The lowest white cover at the front of a hospital robot, wrapped round both front corners. Heights are from the floor, other sizes from the robot's centre.

- Outline, shared with the neighbouring covers: 268 mm to each face, sides crowned to a 1,500 mm radius, corners 135 mm.
- A soft bumper band ends below it at 76 mm and stands 6 mm proud. A sensor slit starts above it at 193 mm.
- The side covers meet it 105 mm ahead of the centre, with a 0.6 mm seam.
- Two charging contacts, 52 × 5 mm, show through at 89 and 113 mm.
- Inside, a deck's edge comes to 4.5 mm behind the outer face.
- No fastener may show.
- Wiped daily with disinfectant; knocks fall on the band.
- 200 a year.

At 200 a year I form this cover from sheet: the tool costs a fraction of an injection mould for a piece over half a metre wide. PC-ABS forms well and is tough; the hospital's disinfectants still have to be tried on it.

The wall is 2.5 mm, which leaves 2 mm to the deck's edge behind it. In plan it is a U that opens to the back. The crowned sides help here: at the seam, 105 mm ahead of the centre, they still lean by 4°, so the piece leaves its tool without extra draft.

It runs from 77 to 193 mm, 1 mm clear of the band. The two slots for the contacts are routed after forming, 58 × 6 mm each. That gives 3 mm at each end and 0.5 mm above and below. There are no screw holes, since its brackets are bonded on inside.

CAD program (FreeCAD, mm):

```python
"""Front skirt."""

import math

import FreeCAD as App
import Part
from FreeCAD import Vector


def sin(angle):
    return math.sin(math.radians(angle))


def cos(angle):
    return math.cos(math.radians(angle))


HALF, CROWN_R, CORNER_R = 268, 1500, 135  # the plan: a crowned square with round corners
CORNER_AT = (math.sqrt(2 * (CROWN_R - CORNER_R) ** 2 - (CROWN_R - HALF) ** 2) - CROWN_R + HALF) / 2
CROWN_ANGLE = math.degrees(math.asin(CORNER_AT / (CROWN_R - CORNER_R)))
SKIRT_Z = 77
SLIT_Z = 193
SHELL_TOP = 1184
TAPER = 11  # the column draws in by this much a side at its top
WALL = 2.5
SEAM_Y = 105
SEAM = 0.6
CONTACT_W, CONTACT_T, CONTACT_Z, CONTACT_PITCH = 52, 5, 101, 24  # the two dock contacts in the skirt


def taper(z):
    return TAPER * ((z - SKIRT_Z) / (SHELL_TOP - SKIRT_Z)) ** 2


def arc_of(angle):
    """Centre and radius of the plan's arc whose normal points that way: 0 is the front, 90 the left."""
    side = 90 * round(angle / 90)
    if abs(angle - side) <= CROWN_ANGLE:
        return ((HALF - CROWN_R) * sin(side), (CROWN_R - HALF) * cos(side)), CROWN_R
    return (math.copysign(CORNER_AT, sin(angle)), -math.copysign(CORNER_AT, cos(angle))), CORNER_R


def rim(angle, inset, z):
    (x, y), radius = arc_of(angle)
    return Vector(x + (radius - inset) * sin(angle), y - (radius - inset) * cos(angle), z)


def plan(inset, z):
    edges = []
    for side in range(0, 360, 90):
        for angles in ((-CROWN_ANGLE, 0, CROWN_ANGLE), (CROWN_ANGLE, 45, 90 - CROWN_ANGLE)):
            edges.append(Part.Arc(*(rim(side + a, inset, z) for a in angles)).toShape())
    return Part.Wire(edges)


def slab(x0, x1, y0, y1, z0, z1):
    return Part.makeBox(x1 - x0, y1 - y0, z1 - z0, Vector(x0, y0, z0))


def column(inset):
    """The white body as one solid, drawn in by inset."""
    heights = (SKIRT_Z - 30, (SKIRT_Z + SHELL_TOP) / 2, SHELL_TOP + 30)
    return Part.makeLoft([plan(inset + taper(z), z) for z in heights], True)


def skin(*box):
    """The part of the white wall that lies in a box."""
    return column(0).common(slab(*box)).cut(column(WALL))


def end_skin(z0, z1):
    return skin(-2 * HALF, 2 * HALF, -2 * HALF, -SEAM_Y - SEAM / 2, z0, z1)


def contact_slot(z):
    r = (CONTACT_T + 1) / 2
    x = (CONTACT_W + 6) / 2 - r
    outline = Part.Wire([
        Part.LineSegment(Vector(-x, 0, z - r), Vector(x, 0, z - r)).toShape(),
        Part.Arc(Vector(x, 0, z - r), Vector(x + r, 0, z), Vector(x, 0, z + r)).toShape(),
        Part.LineSegment(Vector(x, 0, z + r), Vector(-x, 0, z + r)).toShape(),
        Part.Arc(Vector(-x, 0, z + r), Vector(-x - r, 0, z), Vector(-x, 0, z - r)).toShape(),
    ])
    return Part.Face(outline).extrude(Vector(0, -2 * HALF, 0))


skirt = end_skin(SKIRT_Z, SLIT_Z)
for z in (CONTACT_Z - CONTACT_PITCH / 2, CONTACT_Z + CONTACT_PITCH / 2):
    skirt = skirt.cut(contact_slot(z))

result = skirt
Part.show(result)
```
